Wires pass through the middle of a wrist joint whose hollow motor shaft spins at up to 3030 rpm. A tube must keep them off that shaft. It turns with the joint's output, and shows the output's angle to a magnetic encoder at the rear.

Measured from the joint's front plane:
- Output hub: a 10 mm bore, 4.3 mm deep. This joint is never opened.
- Motor shaft: 12.5 mm bore, from 5 to 80.4 mm. No contact allowed.
- Ball bearing 10 × 15 × 4, from 80.7 to 84.7 mm.
- Encoder hub: 10 mm bore, from 88.9 to 93.4 mm, locked by set screws and removable.
- Inside: a silicone bush 8 mm across, pressed into the front 5 mm, and behind it a plastic liner 8 mm across. Up to three wires pass through both; the bush grips them, so they twist inside the tube. Nothing sharp at the ends.

The load is only bearing drag and the wires' twist. The three joints of each arm make 300 a year.

Between the 8 mm liner and the 12.5 mm shaft bore there is 2.25 mm on each side for wall and air. I give the wall 1.5 mm and the air 0.75 mm, so the tube is 11 mm outside.

Both ends step down to about 10 mm. The front step rests on the hub's face and sets the tube's depth while the adhesive cures; the rear step stops the bearing. The wall is about 1 mm there, and a thin wall that must stay straight over 93.4 mm and take set screws wants steel. 304 doesn't rust and is barely magnetic, which matters beside the encoder ring.

It is turned from drawn tube, bought annealed, because cold drawing makes 304 magnetic. The bearing needs a light press, so its seat is k5, 10.001 to 10.007 mm, and is drawn at the middle, 10.004 mm. A seat of 10.01 mm would be 0.003 mm over the k5 limit, and could take up a thin bearing's clearance. The seat behind it is 9.98 mm, so the encoder hub slides on by hand and comes off again. Chamfers of 0.4 mm at both mouths protect the liner and wires.

The part in build123d (millimetres):

```python
"""Small cable tube."""

from math import hypot, pi
from build123d import *

def spaced(count, first=0.0):
    """Angles at even steps round a circle."""
    return [first + 360 * k / count for k in range(count)]


def pin_row(size, count, back=0):
    """A socket's pins, along and across it."""
    return [(-back, (k - (count - 1) / 2) * (size[1] - 1) / count) for k in range(count)]


def flat_three(wire):
    """How wide three wires lie side by side."""
    return 3 * wire + 2 * WIRE_GAP


SLIDE = 0.015  # off a shaft's radius: a pilot in its H7 bore
BOND = 0.025  # off a shaft's radius: a bonded seat
BEARING_PRESS = 0.002  # on a shaft's radius: a bearing's press fit, the middle of k5 on 10 mm
EDGE = 0.3  # broken edge
BOARD = 1.6


class LARGE:
    """J1 to J3."""
    r, wall = 57.5, 4  # housing
    axis_z, branch = 76, 62  # the branch's axis, and its shoulder from the joint's axis
    length, trim, cap = 134, 8, 11
    cap_m, cap_screw, cap_r, lug_r, lug_high, dish_r = 3, 20, 51, 4.5, 14, 46
    mark_at = 135  # zero mark
    # sleeve and hub that join two links
    sleeve, sleeve_r, hub_r, mouth_r, room_r = 14.5, 54.7, 50, 42, 42
    cross_m, cross_screw, cross_z, cross_at = 5, 12, 7, spaced(8, 22.5)
    dowel, dowel_long, dowel_r = 4, 10, 46
    out_m, out_screw, out_r, out_at = 5, 14, 37.5, spaced(8)
    # strain wave reducer, size 25
    gear_z, gear_long, gear_r, ring_r, ring_wide, teeth_r = 12, 34, 55, 42.5, 10, 31.5
    race_r, hat_r, hat_thick, seal_rings = 43.5, 42, 3, (66, 90)
    gear_m, gear_screw, gear_bolt_r, gear_at = 4, 35, 51, spaced(12)
    # motor cup and the seat that holds it
    plate, cup_flange, cup_r, cup_room_r, cup_wall, seat = 5, 9, 45, 41.3, 10, 8
    seat_m, seat_screw, seat_bolt_r, seat_at = 4, 16, 49, [a + b for a in spaced(4) for b in (-15, 15)]
    seat_dowel_at = 135
    # frameless motor 85 x 16
    stator_r, stack, winding, winding_r, gap_r, rotor_bore_r = 42.5, 16, 5.5, 40.3, 31.5, 25.5
    lead_r, motor_lead, lead_slot = 38.3, 4.5, (18, 8)  # the motor's plug passes the slot
    # rotor shaft, sealed 6805 bearings, 24 x 32 x 4 lip seal and cable tube
    shaft_r, shaft_bore_r, bearing_r, bearing_wide, race_split_r = 12.5, 10.5, 18.5, 7, 14.4
    seal_r, seal_z, seal_wide, tube_r, tube_bore_r = 16, 7, 4, 9.5, 7.5
    tube_seat_r = 8.5  # for a sealed 6703 bearing, 17 x 23 x 4
    spring_waves, spring_sheet, spring_free, spring_force = 4, 0.6, 2.1, 265  # the wave generator thrusts against it with up to 120 N
    # brake, encoder rings and boards
    brake_r, brake_long, brake_m, brake_screw, brake_bolt_r = 35.5, 18, 3, 20, 31
    pole_pairs, scale_r, output_hub_long, set_m, set_screw = 64, 32.5, 6.5, 2.5, 6
    post_m, post_flats, post_r, long_post, short_post, board_screw = 3, 5.5, 39.5, 30, 10, 6
    board_r, board_hole_r, wire, pin_hole, motor_plug = 44, 9, 3, 1.7, (7, 13, 7.5)
    bus_plug, signal_plug = (12, 11, 6), (12, 6, 6)  # one after the other, they pass the cable tube's liner
    liner, bush = 0.5, 8  # the liner's wall, and the length of the bush that grips the harness


class SMALL:
    """J4 to J6."""
    r, wall = 37.5, 3.5
    axis_z, branch = 46, 56
    length, trim, cap = 90, 7, 11
    cap_m, cap_screw, cap_r, lug_r, lug_high, dish_r = 2.5, 20, 32, 3.5, 12, 28.5
    mark_at = 180  # zero mark
    # sleeve and hub that join two links
    sleeve, sleeve_r, hub_r, mouth_r, room_r = 9.5, 34.7, 31, 24, 32
    cross_m, cross_screw, cross_z, cross_at = 3, 10, 4.7, spaced(6, 30)
    dowel, dowel_long, dowel_r = 3, 8, 27.5
    out_m, out_screw, out_r, out_at = 3, 10, 22, spaced(6)
    # strain wave reducer, size 14
    gear_z, gear_long, gear_r, ring_r, ring_wide, teeth_r = 8, 24, 35, 25, 7, 17.6
    race_r, hat_r, hat_thick, seal_rings = 26.5, 26, 2.4, (37.5, 56)
    gear_m, gear_screw, gear_bolt_r, gear_at = 3, 25, 32, spaced(8)
    # motor cup and the seat that holds it
    plate, cup_flange, cup_r, cup_room_r, cup_wall, seat = 4, 6, 27.5, 24.2, 7, 5
    seat_m, seat_screw, seat_bolt_r, seat_at = 3, 10, 30.5, spaced(8, 22.5)
    seat_dowel_at = 146.25
    # frameless motor 50 x 8
    stator_r, stack, winding, winding_r, gap_r, rotor_bore_r = 25, 8, 4, 23.4, 17.5, 13
    lead_r, motor_lead, lead_slot = 21.5, 3, (13, 6)
    # rotor shaft, sealed 6803 bearings, 16 x 22 x 3 lip seal and cable tube
    shaft_r, shaft_bore_r, bearing_r, bearing_wide, race_split_r = 8.5, 6.25, 13, 5, 9.95
    seal_r, seal_z, seal_wide, tube_r, tube_bore_r = 11, 4.3, 3, 5.5, 4
    tube_seat_r = 5  # for a sealed 6700 bearing, 10 x 15 x 4
    spring_waves, spring_sheet, spring_free, spring_force = 3, 0.45, 2.3, 85  # against up to 40 N
    # brake, encoder rings and boards
    brake_r, brake_long, brake_m, brake_screw, brake_bolt_r = 19.5, 12, 2.5, 16, 16.7
    pole_pairs, scale_r, output_hub_long, set_m, set_screw = 32, 17.25, 4.5, 2, 4
    post_m, post_flats, post_r, long_post, short_post, board_screw = 2.5, 5, 22.5, 22, 8, 5
    board_r, board_hole_r, wire, pin_hole, motor_plug = 27, 6, 2, 1.1, (5, 9, 6)
    bus_plug, signal_plug = (8, 5.5, 4), (8, 5.5, 4)
    liner, bush = 0.25, 5


WIRE_GAP = 0.2
RUN = 4
POLE = 1.5
TRACK_STEP = 3.6
SCALE_WIDE = 7.5
CHIP = (5, 5, 0.9)
CHIP_AIR = 0.4
SENSOR_GAP = CHIP[2] + CHIP_AIR  # from the board to a ring
TUBE_BEARING_WIDE = 4
HUB_PLAY = 0.01  # off a shaft's radius: under an encoder hub
for j in (LARGE, SMALL):  # the levels at which the parts stack up
    j.skirt_r = j.gear_r + 0.2
    j.race_z = j.gear_z + j.ring_wide + 0.5
    j.plate_z = j.gear_z + j.gear_long
    j.cup_z = j.plate_z + j.plate
    j.seat_z = j.cup_z + j.cup_flange
    j.seat_back = j.seat_z + j.seat
    j.front_bearing_z = j.plate_z + 2
    j.plate_back = j.front_bearing_z + j.bearing_wide
    j.stack_z = j.plate_back + 1 + j.winding
    j.stack_back = j.stack_z + j.stack
    j.rear_bearing_z = j.stack_back + j.winding + 1
    j.spring_z = j.rear_bearing_z + j.bearing_wide
    j.brake_z = j.rear_bearing_z + j.cup_wall
    j.disc_z = j.brake_z + 3
    j.motor_hub_z = j.brake_z + j.brake_long + 0.5
    j.encoder_board_z = j.brake_z + j.long_post
    j.motor_face, j.output_face = j.encoder_board_z - SENSOR_GAP, j.encoder_board_z + BOARD + SENSOR_GAP
    j.tube_bearing_z = j.motor_face - TUBE_BEARING_WIDE
    j.shaft_end, j.tube_end = j.tube_bearing_z - 0.3, j.output_face + j.output_hub_long
    j.scale_bore_r, j.chip_r = j.scale_r - SCALE_WIDE, j.pole_pairs * POLE / pi - TRACK_STEP / 2
    j.drive_board_z = j.encoder_board_z + BOARD + j.short_post
    j.top = j.length + j.trim + j.cap
    j.hub_seat_r, j.ring_seat_r, j.tube_end_r = j.shaft_r - 0.5, j.shaft_r - 1, j.tube_r - 0.5
    j.nose_r = j.hub_seat_r - SLIDE  # the lip runs on it, and the wave generator slips over it
    j.lip_r, j.pilot_r = j.race_split_r + 1.1, j.bearing_r + 1
    j.bend = 3.5 * j.wire
    j.bus_r = (j.cup_r + j.r - j.wall) / 2  # where the harness passes the motor cup
    j.bore_plug_x, j.tie_x = -j.bend - RUN - j.bus_plug[0] / 2, -j.bend - 1.5
    j.branch_plug_x = j.bus_r - j.bend - j.bus_plug[0] / 2
    j.stacker_r = j.board_r - 5
    j.lane, j.flat = j.wire + WIRE_GAP, flat_three(j.wire)
    j.bus_y, j.signal_y = (j.lane - j.bus_plug[1] - 0.2) / 2, (j.lane + j.signal_plug[1] + 0.2) / 2
    j.bus_pins, j.signal_pins = [pin_row(plug, count, plug[0] / 2 - 1.5) for plug, count in ((j.bus_plug, 2), (j.signal_plug, 3))]
    j.motor_pins = pin_row(j.motor_plug, 3, -1)


def broken(points):
    """A profile of (r, z) points; a third number chamfers that corner."""
    out = []
    for before, (r, z, *size), after in zip(points[-1:] + points[:-1], points, points[1:] + points[:1]):
        for to in (before, after) if size else ():
            share = size[0] / hypot(to[0] - r, to[1] - z)
            out.append((r + (to[0] - r) * share, z + (to[1] - z) * share))
        out += [] if size else [(r, z)]
    return out


def section(points):
    """The sketch of such a profile, to be revolved about z."""
    with BuildSketch(Plane.XZ) as sketch:
        Polygon(*broken(points), align=None)
    return sketch.sketch


def cable_tube_profile(j):
    """Bonded into the output hub in front, and carried by a ball bearing behind."""
    end, bearing, hub = j.tube_end_r - BOND, j.tube_seat_r + BEARING_PRESS, j.tube_seat_r - HUB_PLAY
    return [(j.tube_bore_r, 0, 0.4), (end, 0, EDGE), (end, j.seal_z), (j.tube_r, j.seal_z), (j.tube_r, j.tube_bearing_z), (bearing, j.tube_bearing_z),
            (bearing, j.motor_face), (hub, j.motor_face + EDGE), (hub, j.tube_end, EDGE), (j.tube_bore_r, j.tube_end, 0.4)]


j = SMALL

with BuildPart() as part:
    revolve(section(cable_tube_profile(j)), Axis.Z)

result = part.part
```
